On top of a rotary table's housing, this part holds down the table's main bearings and carries its end stops. Heights are from the housing's top face. The bearing pair, 37 mm outside, reaches from −5 to 9 and may be slightly narrower; its outer rings must always be clamped. The housing has four M2.5 threads on a 44 mm circle at 45°, and a 2.5 mm dowel 21.5 mm out at 0°, standing 2.5 high. A turning plate passes over at 11, with a 28.5 mm boss down to 9. From it a 2.5 mm pin hangs to 9.2, on a radius of 21.5, and swings 157° each way from 270°. It must meet a 4 mm round polyurethane buffer, 5 long, at each end, with 0.06 J. The worst load is 86 N sideways at height 51. Mounting screws need the space beyond a radius of 25. Yearly need: 1,000.

Clamping comes first. A lip 1.5 mm thick bears on the upper outer ring, and the foot stays 0.6 mm off the housing, so the screws press on the bearings even when the pair is narrow. The lower bearing spans the joint and centres the ring. The dowel therefore only sets the angle, and its slot is radial.

The ring is turned from 6061-T6 tube, 49 mm outside and 9.9 high, with seat, foot and rim in one chucking so that they run true. The side load tips it with 86 × 51 = 4.4 N m, at most about 100 N on one screw.

The pin's track is 3 mm wide and 1.8 deep, and crosses the screw positions. The heads sit in notches 3 mm deep, so a 1.4 mm button head passes 0.3 mm under the pin. The buffers press into 3.9 mm pockets at the track's ends.

The model, in build123d:

```python
"""Bearing ring. Its foot lies on z = 0, which is 0.6 mm above the housing's top face."""

import math
from build123d import *

CLEARANCE = {2: 2.4, 2.5: 2.9, 3: 3.4}
LEAD_IN = 0.3  # chamfer on the seat's mouth, the rim and the lip's top edge
PRESS = 0.02  # the slot is so much wider than the dowel
DOWEL_D = 2.5
MAIN_BEARING = (25, 37, 7, 28.8)  # 71805, angular contact; the pair comes ground to 100 N of preload when clamped back to back
SEAT_PLAY = 0.01
RING_D, RING_H = 49, 9.9
RING_LIP_D, RING_LIP_H = 33.5, 1.5
RING_PCD, RING_SCREWS, RING_SCREW_ANGLE = 44, 4, 45
RING_THREAD = 2.5
NOTCH_W, NOTCH_DEPTH, NOTCH_BACK, NOTCH_R = 6, 3, 2.6, 2.5  # back: from the screw inward
RING_DOWEL_X = 21.5
RING_SLOT_L, RING_SLOT_DEPTH = 3.2, 2.6  # the dowel's slot is radial, for the bearings centre the ring
TRACK_R, TRACK_W, TRACK_DEPTH = 21.5, 3, 1.8
STOP_ANGLE = 270
TRAVEL, HOMING = 310, 2  # working travel, and the way on to each stop
SWING = TRAVEL / 2 + HOMING
BUFFER_D = 4
BUFFER_SUNK = 4.9
BUFFER_GRIP = 0.1
TRACK_HALF = SWING + 2 * math.degrees(math.asin((DOWEL_D + BUFFER_D) / 4 / TRACK_R))
BUFFER_ANGLES = (STOP_ANGLE - TRACK_HALF, STOP_ANGLE + TRACK_HALF)
HANGING = (Align.CENTER, Align.CENTER, Align.MAX)


def polar(radius, angle):
    return radius * math.cos(math.radians(angle)), radius * math.sin(math.radians(angle))


def chamfered(corners):
    """An outline of (radius, z) from corners (diameter, z) or (diameter, z, chamfer)."""
    points = [Vector(c[0] / 2, c[1]) for c in corners]
    outline = []
    for k, (corner, p) in enumerate(zip(corners, points)):
        beside = (points[k - 1], points[(k + 1) % len(points)])
        outline += [p + (q - p).normalized() * corner[2] for q in beside] if len(corner) > 2 else [p]
    return [(p.X, p.Y) for p in outline]


def half_section(corners):
    """The sketch that a turned piece is revolved from."""
    with BuildSketch(Plane.XZ) as section:
        with BuildLine():
            Polyline(chamfered(corners), close=True)
        make_face()
    return section.sketch


def bore(diameter, depth, lead_in=0):
    """A flat-bottomed bore, sunk from the current locations."""
    Cylinder(diameter / 2, depth, align=HANGING, mode=Mode.SUBTRACT)
    if lead_in:
        Cone(diameter / 2, diameter / 2 + lead_in, lead_in, align=HANGING, mode=Mode.SUBTRACT)


seat_d, seat_h = MAIN_BEARING[1] + SEAT_PLAY, RING_H - RING_LIP_H
with BuildPart() as ring:
    revolve(half_section([(seat_d, 0, LEAD_IN), (RING_D, 0, LEAD_IN), (RING_D, RING_H, LEAD_IN), (RING_LIP_D, RING_H, LEAD_IN),
                          (RING_LIP_D, seat_h), (seat_d, seat_h)]), Axis.Z)
    # notches for the screw heads, open to the rim
    with BuildSketch(Plane.XY.offset(RING_H)):
        with PolarLocations(RING_PCD / 2 - NOTCH_BACK + NOTCH_W, RING_SCREWS, RING_SCREW_ANGLE):
            RectangleRounded(2 * NOTCH_W, NOTCH_W, NOTCH_R)
    extrude(amount=-NOTCH_DEPTH, mode=Mode.SUBTRACT)
    with PolarLocations(RING_PCD / 2, RING_SCREWS, RING_SCREW_ANGLE):
        Hole(CLEARANCE[RING_THREAD] / 2)
    # the stop track, with a buffer's pocket at each end
    with BuildSketch(Plane.XY.offset(RING_H)):
        with BuildLine(mode=Mode.PRIVATE) as track:
            CenterArc((0, 0), TRACK_R, STOP_ANGLE - TRACK_HALF, 2 * TRACK_HALF)
        SlotArc(track.edge(), TRACK_W)
    extrude(amount=-TRACK_DEPTH, mode=Mode.SUBTRACT)
    with Locations(*[(*polar(TRACK_R, angle), RING_H) for angle in BUFFER_ANGLES]):
        bore(BUFFER_D - BUFFER_GRIP, BUFFER_SUNK)
    # from below: the slot for the body's dowel
    with BuildSketch():
        with Locations((RING_DOWEL_X, 0)):
            SlotOverall(RING_SLOT_L, DOWEL_D + PRESS)
    extrude(amount=RING_SLOT_DEPTH, mode=Mode.SUBTRACT)

result = ring.part
```
